- Wakes a camera control and switches it on after a 3 s press. It sits on the curved back of the handle.
- Datum: z = 0 at the top of the switch's plunger, z outward; x across the handle.
- Switch: plunger Ø2.5, reaching 4 mm above the switch's body; 1.8 N, 0.25 mm travel, self-returning.
- Housing: opening 8.4 (x) × 5.4, corners R1.5. The wall is curved across x: inside radius 15 with its crest at z 0.5, outside radius 16.5 with its crest at z 2.0.
- A sliding knob on one side and a screw boss on the other begin 5.7 mm from the axis.
- Must stay captive and be found by a fingertip without being pressed by the palm.
- 3,000 a year.

The curved wall sets the heights. At the ends of a 9.4 mm flange its inside has dropped to z = −0.26, so the flange's face lies at −0.7. That leaves 0.4 mm free at the ends, and the wall doesn't preload the switch.

The flange measures 9.4 × 6.2 mm and laps the opening by 0.5 mm at the sides and 0.4 mm above and below. It stays 1 mm clear of knob and boss.

The head is 8 × 5 mm with 0.2 mm of play all round. Its flat top stands 0.8 mm above the crest of the handle, enough to find but low under a palm. The top edge is rounded by 0.5 mm.

PC-ABS, moulded, parted at the flange, with draft on the head. A socket 1.5 mm deep grips the plunger with three crush ribs, so no glue is needed.

The part in FreeCAD (millimetres):

```python
"""Menu key. z = 0 is the top of the switch's plunger."""

import math

import FreeCAD as App
import Part
from FreeCAD import Vector

RADIUS, FLAT = 16.5, 8
SEAM_Y = 10.5  # from the handle's axis to the underside of the switch's board
DRAFT = 0.6
RIB_GRIP = 0.2
RIB_R = 0.3
GLUE = 0.1
SOCKET_DEPTH = 1.5
BOARD_T = 1
REAR_Y = SEAM_Y + BOARD_T
SWITCH_H = 7
PLUNGER_D = 2.5
MENU_W = 8
MENU_H = 5
MENU_PROUD = 0.8
MENU_FLANGE_T = 0.8
BACK_Y = FLAT / 2 + RADIUS

UP = Vector(0, 0, 1)


def rounded(z, width, height, r):
    """A rectangle with rounded corners, drawn at height z."""
    x, y = width / 2 - r, height / 2 - r
    corners = [(x, y, 0), (-x, y, 90), (-x, -y, 180), (x, -y, 270)]
    arcs = [Part.makeCircle(r, Vector(cx, cy, z), UP, a, a + 90) for cx, cy, a in corners]
    edges = []
    for arc, following in zip(arcs, arcs[1:] + arcs[:1]):
        start = arc.valueAt(arc.LastParameter)
        end = following.valueAt(following.FirstParameter)
        edges += [arc, Part.makeLine(start, end)]
    return Part.Wire(edges)


def ribbed(d, depth):
    """A socket, with three crush ribs that grip a stem of that diameter."""
    rib_at = (d - RIB_GRIP) / 2 + RIB_R
    socket = Part.makeCylinder((d + GLUE) / 2, depth, Vector(0, 0, -depth))
    for i in range(3):
        a = math.radians(120 * i)
        centre = Vector(rib_at * math.cos(a), rib_at * math.sin(a), -depth)
        socket = socket.cut(Part.makeCylinder(RIB_R, depth, centre))
    return socket


flange = MENU_FLANGE_T - SOCKET_DEPTH
top = BACK_Y + MENU_PROUD - REAR_Y - SWITCH_H
inset = (top - flange) * math.tan(math.radians(DRAFT))
cap = Part.makeLoft(
    [
        rounded(flange, MENU_W, MENU_H, 1.4),
        rounded(top, MENU_W - 2 * inset, MENU_H - 2 * inset, 1.4 - inset),
    ],
    True,
    True,
)
top_face = max(cap.Faces, key=lambda f: f.CenterOfMass.z)
cap = cap.makeFillet(0.5, top_face.Edges)
key = (
    Part.Face(rounded(flange, MENU_W + 1.4, MENU_H + 1.2, 1.5))
    .extrude(Vector(0, 0, -MENU_FLANGE_T))
    .fuse(cap)
    .cut(ribbed(PLUNGER_D, SOCKET_DEPTH))
    .removeSplitter()
)

result = key
Part.show(result)
```
